This is the axle of a small plastic caster wheel under a robotic mower, with 40,000 needed a year. Measured from the wheel's middle, the fork's two glass-filled nylon legs stand from 15.5 to 18.5 mm on each side and have bores of 7.94 mm; the wheel's hub is 29.8 mm long with a bore of 8.2 mm at its narrowest, and turns on the axle. The load reaches 89 N across it when the whole mower, of 9.1 kg, stands on one wheel. It works in wet clippings and fertiliser, must not turn in the fork or wander out, and must allow the wheel to be replaced.

Fertiliser and damp rule out plain steel, so the pin is stainless 304, cold-headed from wire, grooved on a lathe and passivated. Taken as a beam on the middles of the legs, 34 mm apart, it sees 89 × 34 / 4 = 760 N mm, or 15 MPa at 8 mm diameter. The bores set the diameter, and strength is ample.

The pin is 0.06 mm larger than the legs' bores and is pressed into both, so the wheel turns on the pin and the pin stays still. A head of 13 × 2.5 mm stops against the first leg. Beyond the other leg a groove of 7 mm diameter takes a standard DIN 6799 clip; it lies outside the loaded span, so it doesn't weaken the axle. The end runs 3.6 mm past the leg and has a 0.6 mm chamfer to enter the bores.

The model, in CadQuery:

```python
"""Caster pin."""

import cadquery as cq

CASTER_PIN_D = 8
FORK_Y = 15
FORK_T = 4
GROOVE_D, GROOVE_W = 7, 0.95  # for a DIN 6799 clip, size 7


def turned(profile):
    """A solid of revolution about z from (radius, z) points."""
    return cq.Workplane("XZ").polyline(profile).close().revolve(360, (0, 0), (0, 1))


def clip_grooves(heights):
    """For DIN 6799 clips on an 8 mm pin, as (radius, z) points."""
    r = CASTER_PIN_D / 2
    return [point for z in heights for point in ((r, z), (GROOVE_D / 2, z), (GROOVE_D / 2, z + GROOVE_W), (r, z + GROOVE_W))]


def pin_profile(foot, head_d, head_h, grooves, tip):
    """A headed pin of CASTER_PIN_D along z."""
    r = CASTER_PIN_D / 2
    return [(0, foot - head_h), (head_d / 2 - 0.5, foot - head_h), (head_d / 2, foot - head_h + 0.5), (head_d / 2, foot), (r, foot), *clip_grooves(grooves), (r, tip - 0.6), (r - 0.6, tip), (0, tip)]


FORK_OUTSIDE = FORK_Y + FORK_T - 0.4
CASTER_PIN = (-FORK_OUTSIDE, 13, 2.5, [FORK_OUTSIDE + 0.1], FORK_OUTSIDE + 3.5)

result = turned(pin_profile(*CASTER_PIN))
```
